The panel covers the nose of a small camera quadcopter and holds its two upper lamps; 100,000 a year are needed, for dry use at 0 to 40 °C with handling loads only. From the centre plane (x), a cross datum (y, nose negative) and the ground (z), it sits on the body's rim at z 43, dipping to 41 behind y -55, follows that rim from (0, -71) through (±22.5, -65.4) to (±29.4, -48), and meets the top shell near y -48, where the crown is 51.6 high and the shoulders 55.5 at x ±23. Screws of 1.7 mm come up through seats at (±9, -58, 41.5), the lamp lenses (flange 7.8 mm, stem 5 mm and 1 mm long) sit at (±23.2, -53.5, 52.4) leaning 18° forward, and two lower lenses with 7.8 mm flanges, centred at (±23.3, -65, 39.8) and facing 39° outward, rise past the rim.

This is a curved skin with almost no load, so a 1.1 mm ABS moulding does the job, and the volume carries the mould.

Everything is arranged to open straight up and down. The lamp seats slope 18° with their lenses, but the wells above them and the holes through them are vertical. A 5.7 mm hole leaves the short, leaning 5 mm stem enough room. The lower lenses' flanges stand above the rim but about 0.25 mm ahead of its outer face, so it needs no relief.

The rear edge leans 3° because the mould's halves shut on each other there. It keeps half of a 0.2 mm gap to the top shell, so that the two skins don't press on each other.

Two 3.6 mm bosses reach down to the screw seats, with 1.3 mm pilot holes in which the screws form their own threads. No fastener shows on the panel's outer face.

The model, in FreeCAD:

```python
"""Nose panel."""

import math
import FreeCAD as App
import Part
from FreeCAD import Vector

SKIN = 1.1
DRAFT = math.tan(math.radians(1))
RIB_DRAFT = math.tan(math.radians(0.7))
SHUT_OFF = math.tan(math.radians(3))  # edges at which the halves of a mould shut on each other
FAR = 200  # beyond everything
SEAM_Z = 43
CHIN_Y, PANEL_Y, TAIL_Y = -44, -48, 61.5
PANEL_Z, PANEL_GAP = 50, 0.2  # the level at which the seam behind the nose panel lies at PANEL_Y, and its width
NOSE_CURVE = [(0, -71), (8, -70.5), (16, -68.8), (22.5, -65.4), (27.4, -59.6), (29.2, -52), (29.5, -44)]
TOP_PLAN = [(29.5, -21), (29, -9), (22, 5), (21.5, 54), (15.5, TAIL_Y)]
NOSE_SEAM = [(-57.5, SEAM_Z), (-55.3, 41), (-39, 41), (-37, SEAM_Z)]  # y, z: it dips between the lower lamp and the arm
SPINE = [(-74, 43.6, 29, 41.6, 32, 38, 33), (-66, 46.8, 28, 44.2, 31.5, 39.5, 32.5), (-58, 49.2, 26, 46.2, 30, 41, 31), (-48, 51.6, 22.5, 49.7, 26, 42, 27),
         (-34, 54.1, 18, 53.2, 22, 43.3, 22.8), (-18, 55.3, 16.3, 54.7, 20.5, 43.6, 21.1), (0, 55.5, 16, 55, 20.1, 43.6, 20.7), (18, 55.2, 15.7, 54.7, 20, 43.7, 20.6),
         (34, 54.3, 15, 53.9, 19.2, 44.3, 19.9), (50, 53.3, 14.3, 53, 18.2, 45.2, 18.9), (64, 53.1, 14, 52.8, 17.4, 45.6, 18.1)]
SPINE_FOOT = 15
SHOULDER = [(-70, 11, 41, 16, 42.8, 25), (-64, 11, 44.3, 19, 48.2, 30), (-57, 11.3, 46.6, 22.3, 52.5, 31.4), (-48, 11.5, 48.6, 23.2, 55.5, 31.4), (-36, 11.5, 50.8, 23, 57, 31.3),
            (-24, 11.8, 51.8, 22.6, 57.5, 31.3), (-14, 12, 52, 22.3, 57.5, 31.2), (-7, 12, 50.8, 21.3, 55.8, 30.2), (-1, 12, 46.5, 18.5, 50.4, 25), (4, 12, 42, 16, 44.5, 19)]
SHOULDER_FOOT = 37
LENS_FLANGE, LENS_STEM = 7.8, 5
UPPER_LAMP, UPPER_LAMP_TILT = (23.2, -53.5, 52.4), 18
BIG = dict(pilot=1.3, boss=3.6)
PANEL_SCREW = (9, -58, 41.5)


def inset(points, t):
    """An anticlockwise polygon with every side moved inward by t."""
    moved = []
    for a, b, c in zip(points[-1:] + points[:-1], points, points[1:] + points[:1]):
        (ux, uy), (vx, vy) = [((p[1] - q[1]) / math.dist(p, q), (q[0] - p[0]) / math.dist(p, q)) for p, q in ((a, b), (b, c))]
        k = t / (1 + ux * vx + uy * vy)
        moved.append((b[0] + k * (ux + vx), b[1] + k * (uy + vy)))
    return moved


def both(half):
    """A whole outline from its +x half."""
    return [*half, *((-x, y) for x, y in half[::-1] if x)]


def line(a, b):
    return Part.LineSegment(a, b).toShape()


def spline(points):
    """A flowing line that passes its points at the parameters 0, 1, 2..."""
    curve = Part.BSplineCurve()
    curve.interpolate(Points=points, Parameters=[float(k) for k in range(len(points))])
    return curve.toShape()


def post(x, y, root, tip, d, draft=RIB_DRAFT):
    """An upright boss or core pin between two levels, d across at its tip."""
    length = abs(tip - root)
    base, way = Vector(x, y, root), Vector(0, 0, math.copysign(1, tip - root))
    if draft:
        return Part.makeCone(d / 2 + draft * length, d / 2, length, base, way)
    return Part.makeCylinder(d / 2, length, base, way)


def across(profile):
    """A side profile (y, z) drawn across."""
    points = [Vector(-FAR, y, z) for y, z in profile]
    return Part.Face(Part.makePolygon(points + points[:1])).extrude(Vector(2 * FAR, 0, 0))


def pair(*shapes):
    """These shapes on both sides."""
    return [*shapes, *(s.mirror(Vector(0, 0, 0), Vector(1, 0, 0)) for s in shapes)]


def smooth(points, t):
    """A flowing line's points moved to their left by t."""
    edge = spline([Vector(x, y, 0) for x, y in points])
    ways = [edge.tangentAt(float(k)) for k in range(len(points))]
    return [(x - t * w.y, y + t * w.x) for (x, y), w in zip(points, ways)]


def plan(rest, *levels):
    """The nose's curve and the straight sides behind it, drawn through levels (z, inset)."""
    wires, curve = [], [*((-x, y) for x, y in NOSE_CURVE[:0:-1]), *NOSE_CURVE]
    for z, t in levels:
        sides = inset(both([(NOSE_CURVE[-1][0], CHIN_Y - 1), NOSE_CURVE[-1], *rest]), t)[1:-1]
        nose = Part.BSplineCurve()
        nose.interpolate(Points=[Vector(x, y, z) for x, y in (sides[-1], *smooth(curve, t)[1:-1], sides[0])],
                         InitialTangent=Vector(0, -1, 0), FinalTangent=Vector(0, 1, 0))
        wires.append(Part.Wire([nose.toShape(), *(line(Vector(*a, z), Vector(*b, z)) for a, b in zip(sides, sides[1:]))]))
    return Part.makeLoft(wires, True, True)


def spine(t=0.0):
    """The crowned back from nose to tail, t under the surface."""
    wires = []
    for y, crown, xe, ze, xc, zc, xf in SPINE:
        p = [Vector(x, y, z) for x, z in inset(both([(xf, SPINE_FOOT), (xc, zc), (xe, ze), (0, crown)]), t)]
        wires.append(Part.Wire([Part.Arc(*p[2:5]).toShape(), *(line(p[i], p[(i + 1) % 7]) for i in (4, 5, 6, 0, 1))]))
    return Part.makeLoft(wires, True, False, False, 8)


def shoulder(t=0.0):
    wires = []
    for k, (y, xi, zi, xc, zc, xo) in enumerate(SHOULDER):
        before, after = SHOULDER[max(k - 1, 0)], SHOULDER[min(k + 1, len(SHOULDER) - 1)]
        deep = t * math.hypot(1, (after[4] - before[4]) / (after[0] - before[0]))
        w, h = xo - xc, zc - SHOULDER_FOOT
        points = [(xo, SHOULDER_FOOT), (xo - 0.1 * w, zc - 0.58 * h), (xo - 0.3 * w, zc - 0.27 * h), (xo - 0.62 * w, zc - 0.07 * h), (xc, zc),
                  (0.72 * xc + 0.28 * xi, 0.86 * zc + 0.14 * zi), (0.38 * xc + 0.62 * xi, 0.46 * zc + 0.54 * zi), (xi, zi)]
        p = [Vector(x, y, z) for x, z in smooth(points, deep)]
        low = [Vector(q.x, y, SHOULDER_FOOT - 2 + t) for q in (p[-1], p[0])]
        wires.append(Part.Wire([spline(p), line(p[-1], low[0]), line(*low), line(low[1], p[0])]))
    return Part.makeLoft(wires, True, False, False, 8)


def canopy(t=0.0):
    """The upper fuselage as one solid, t under its surface."""
    outline = plan(TOP_PLAN, (SEAM_Z - 30, t - 30 * DRAFT), (SEAM_Z + 20, t + 20 * DRAFT))
    return spine(t).fuse(pair(shoulder(t))).common(outline)


def under_canopy():
    """All that lies under the rim of the nose panel."""
    return across([(-FAR, 0), (FAR, 0), (FAR, SEAM_Z), *NOSE_SEAM[::-1], (-FAR, SEAM_Z)])


def beside_seam(way):
    """All that lies behind (1) or ahead of (-1) the seam between the nose panel and the top shell; it leans, since both moulds shut on it"""
    seam = [(PANEL_Y + way * PANEL_GAP / 2 + SHUT_OFF * (z - PANEL_Z), z) for z in (0, FAR)]
    return across([*seam, (way * FAR, FAR), (way * FAR, 0)])


def boss(x, y, root, tip, screw=BIG, depth=5.5):
    """A screw boss with its pilot hole and lead-in: the boss, and what is cut from it."""
    way = math.copysign(1, root - tip)
    lead_in = post(x, y, tip - 0.1 * way, tip + 0.3 * way, screw["pilot"] - 0.1, 0.8)
    return post(x, y, root, tip, screw["boss"]), [post(x, y, tip, tip + way * depth, screw["pilot"], 0), lead_in]


def lamp_block(y0, z0, z1):
    """A block in the tilted frame of the left upper lamp."""
    block = Part.makeBox(18, 9 - y0, z1 - z0, Vector(-9, y0, z0))
    block.Placement = App.Placement(Vector(*UPPER_LAMP), App.Rotation(Vector(1, 0, 0), UPPER_LAMP_TILT))
    return block


def lamp_seat():
    """The room over the sloping seat of the left upper lamp."""
    x, y, z = UPPER_LAMP
    return post(x, y, z + 8, z - 8, LENS_FLANGE + 0.4).common(lamp_block(-9, 0, 12))


bosses = [boss(s * PANEL_SCREW[0], PANEL_SCREW[1], 48.2, PANEL_SCREW[2], depth=5.6) for s in (1, -1)]
x, y, z = UPPER_LAMP
panel = canopy().cut(under_canopy()).cut(canopy(SKIN))
panel = panel.common(beside_seam(-1))
panel = panel.fuse(pair(post(x, y, z - 8, z + 8, LENS_FLANGE + 1.3).common(lamp_block(-9, -1.7, 0))))
panel = panel.fuse(pair(post(x, y, z + 8, z - 8, LENS_FLANGE + 2).common(lamp_block(0, -1.7, 4)).common(canopy(SKIN / 2))))
panel = panel.cut(pair(lamp_seat(), post(x, y, z - 5, z + 5, LENS_STEM + 0.7, 0)))
panel = panel.fuse([b for b, _ in bosses])
panel = panel.cut([h for _, holes in bosses for h in holes])

result = panel.removeSplitter()
Part.show(result)
```
